A toy's slip clutch is held together by one pin. It ties a plastic spindle to a spring, with a gear between them, and its free end is the clutch's outer journal.

Measured from the end pressed into the spindle:
- 0 to 6.0 mm: spindle's blind bore, 1.95 mm.
- 6.0 to 9.0 mm: gear, bore 2.2 mm, free to turn; it must pass over the pressed end.
- 9.0 to 14.1 mm: spring, 2.2 mm inside and 3.1 mm outside; the pin stops its far end.
- 16.5 mm: face of the case's bearing boss, whose 2.1 mm bore ends at 19.1 mm. A 0.3 mm chamfer at its mouth clears the fillet under the collar.

The spring pushes with 4.9 N, and 7.6 N when the clutch slips. The pin turns at 13 rpm in dry rooms with a little oil. 100,000 are needed a year.

The spring needs a fixed stop, and a collar in one piece with the pin cannot creep as a pressed ring could. The collar is 3.6 mm across, wider than the spring, and runs from 14.1 to 16.3 mm. That leaves 0.2 mm of end play at the bearing. The pin is 2 mm in diameter and 18.7 mm long.

At 100,000 a year I cold head it from C10C. The collar holds 22 mm³, which is 7.1 mm of 2 mm wire, or 3.6 diameters. That is too slender to upset in one blow. So thicker wire is used: the first blow extrudes both ends to 2 mm and the next upsets the collar.

The long end is then knurled to grip the spindle. Left plain, it would be only 0.05 mm wider than its bore, which moulding tolerance and creep could use up. Twelve ridges make it 2.1 mm across after plating, 0.15 mm wider than the bore, and still pass through the gear and the spring, both 2.2 mm inside. They run from 1 to 5 mm from the pressed end, and so stop 1 mm short of the gear. Both ends are rounded by 0.2 mm to enter their bores. Nickel plating keeps rust off.

The model, in FreeCAD:

```python
"""Clutch pin, along z; the end pressed into the spindle, the brief's 0 mm, is at z = -8.5.
Headed with the collar that the spring bears on; its long end is knurled for the spindle."""

import math

import FreeCAD as App
import Part
from FreeCAD import Vector

AXLE_D = 2
CLUTCH_PIN_S, STOP_D, STOP_S = (-8.5, 10.2), 3.6, (5.6, 7.8)
KNURL_D, KNURL_S, KNURL_RIDGES = 2.1, (-7.5, -3.5), 12      # across the ridges, after plating; passes the gear's 2.2 bore


def outline(*corners):
    """Face in the XZ plane: a right-angled polygon through corners (x, z), or (x, z, radius) for a round one."""
    points = [Vector(c[0], 0, c[1]) for c in corners]
    edges = []
    start = points[-1]
    for i, (point, corner) in enumerate(zip(points, corners)):
        radius = corner[2] if len(corner) > 2 else 0
        if radius:
            back = (points[i - 1] - point).normalize() * radius
            ahead = (points[(i + 1) % len(points)] - point).normalize() * radius
            middle = point + (back + ahead) * (1 - math.sqrt(0.5))
            edges.append(Part.LineSegment(start, point + back).toShape())
            edges.append(Part.Arc(point + back, middle, point + ahead).toShape())
            start = point + ahead
        else:
            edges.append(Part.LineSegment(start, point).toShape())
            start = point
    return Part.Face(Part.Wire(edges))


r, collar = AXLE_D / 2, STOP_D / 2
profile = outline((0, CLUTCH_PIN_S[0]), (r, CLUTCH_PIN_S[0], 0.2), (r, STOP_S[0], 0.1), (collar, STOP_S[0], 0.2),
                  (collar, STOP_S[1], 0.2), (r, STOP_S[1], 0.2), (r, CLUTCH_PIN_S[1], 0.2), (0, CLUTCH_PIN_S[1]))
pin = profile.revolve(Vector(0, 0, 0), Vector(0, 0, 1), 360)

# Knurl: straight ridges that bite into the spindle's bore
x, z = KNURL_D / 2 - 0.2, KNURL_S[0]
square = Part.makePolygon([Vector(x + 0.2, 0, z), Vector(x, 0.2, z), Vector(x - 0.2, 0, z), Vector(x, -0.2, z),
                           Vector(x + 0.2, 0, z)])
ridge = Part.Face(square).extrude(Vector(0, 0, KNURL_S[1] - KNURL_S[0]))
ridges = [ridge.rotated(Vector(0, 0, 0), Vector(0, 0, 1), i * 360 / KNURL_RIDGES) for i in range(KNURL_RIDGES)]
pin = pin.multiFuse(ridges).removeSplitter()

result = pin
Part.show(result)
```
